This part frames a touch screen in the sloping top of a laboratory instrument and keeps spilled water and solvent out of the electronics below. Measure x from the middle, s up the slope from its front edge, and depth from the slope's surface. The opening is 215 wide and runs from s 0 to 122.6, with a flat seat 10 deep round its edge. Screws come up through the seat at x ±95, s 20 and 104. The screen's middle is at s 63. Its lit area is 115 x 86, its glass is 132 x 100 and lies 4.2 deep, and its mounting plate lies 10 deep with holes at x ±73 and 44 either side of the middle. Both joints are sealed with 1 mm foam that should be squeezed to 0.7. Gloved fingers press on the screen all day. We build 100 a year.

A mould isn't worth cutting for 100 a year, so the bezel is milled from ABS sheet and painted. It is 214.4 x 121.4, which leaves a thin seam in the opening.

The face is 4 mm thick with a 121 x 92 window, 3 mm outside the lit area all round. Behind it a rib 3 mm wide runs right round the edge and ends 9.3 deep, so the foam on the seat is held at 0.7. A recess round the window brings the second seat to 3.5 deep, again 0.7 above the glass.

Eight bosses of 8 mm reach down to 10 deep. Four meet the screen's plate and four stand on the seat, so the screws close on solid plastic and can't crush the foam further. Their 2.3 mm pilot holes take thread-forming screws from behind and stop 1.5 mm under the face, which stays unbroken for wiping.

The model, in build123d:

```python
"""Bezel."""

from build123d import *

DOWN = (0, 0, -1)
SIDES = (-1, 1)
TRIM_R = 2.5
CENTRE_W = 215
SEAM = 0.6
BEZEL_L, BEZEL_T, BEZEL_BOSS = 122, 4, 6
GASKET_GAP = 0.7
BEZEL_RIB = 3
SCREEN_LAP = 4
GLASS_GAP = 0.2
SCREEN_W = 121
SCREEN_H = 92
SCREEN_S = 63
SCREEN_HOLES = [(s * 73, SCREEN_S + t * 44) for s in SIDES for t in SIDES]
BEZEL_HOLES = [(s * 95, v) for s in SIDES for v in (20, 104)]


def spot(x, y, z, way):
    """A place on a face that looks along way."""
    return Plane(origin=(x, y, z), z_dir=way).location


def rect(x0, x1, y0, y1, r=0, mode=Mode.ADD):
    with Locations(((x0 + x1) / 2, (y0 + y1) / 2)):
        if r:
            RectangleRounded(abs(x1 - x0), abs(y1 - y0), r, mode=mode)
        else:
            Rectangle(abs(x1 - x0), abs(y1 - y0), mode=mode)


def rounds(points, d, mode=Mode.SUBTRACT):
    with Locations(*points):
        Circle(d / 2, mode=mode)


def lathe(*outline, mode=Mode.ADD):
    """Revolves an outline of (diameter, z) about Z, at the current places."""
    section = Face(Wire.make_polygon([(d / 2, 0, z) for d, z in outline]))
    add(Solid.revolve(section, 360, Axis.Z), mode=mode)


SEAT_DEPTH = BEZEL_T + BEZEL_BOSS


def bezel_outline(inset=0, mode=Mode.ADD):
    half = (CENTRE_W - SEAM) / 2 - inset
    rect(-half, half, SEAM + inset, BEZEL_L - inset, TRIM_R, mode)


def screen_outline(lap=0, mode=Mode.ADD):
    with Locations((0, SCREEN_S)):
        RectangleRounded(SCREEN_W + 2 * lap, SCREEN_H + 2 * lap, TRIM_R if lap else 2, mode=mode)


with BuildPart() as bezel:
    with BuildSketch():
        bezel_outline()
    extrude(amount=GASKET_GAP - SEAT_DEPTH)
    with BuildSketch(Plane.XY.offset(-BEZEL_T)):  # leaves a rib all round
        bezel_outline(BEZEL_RIB)
    extrude(amount=-BEZEL_BOSS, mode=Mode.SUBTRACT)
    with BuildSketch(Plane.XY.offset(-BEZEL_T)):  # seat of the screen's gasket
        screen_outline(SCREEN_LAP + 0.3)
    extrude(amount=GASKET_GAP - GLASS_GAP, mode=Mode.SUBTRACT)
    with BuildSketch():
        screen_outline()
    extrude(amount=-BEZEL_T, mode=Mode.SUBTRACT)
    with BuildSketch(Plane.XY.offset(-BEZEL_T)):
        rounds(SCREEN_HOLES + BEZEL_HOLES, 8, Mode.ADD)
    extrude(amount=-BEZEL_BOSS)
    with Locations(*[spot(x, v, -SEAT_DEPTH, DOWN) for x, v in SCREEN_HOLES + BEZEL_HOLES]):
        lathe((0, 0), (2.3, 0), (2.3, -7.8), (0, -8.5), mode=Mode.SUBTRACT)

result = bezel.part
```
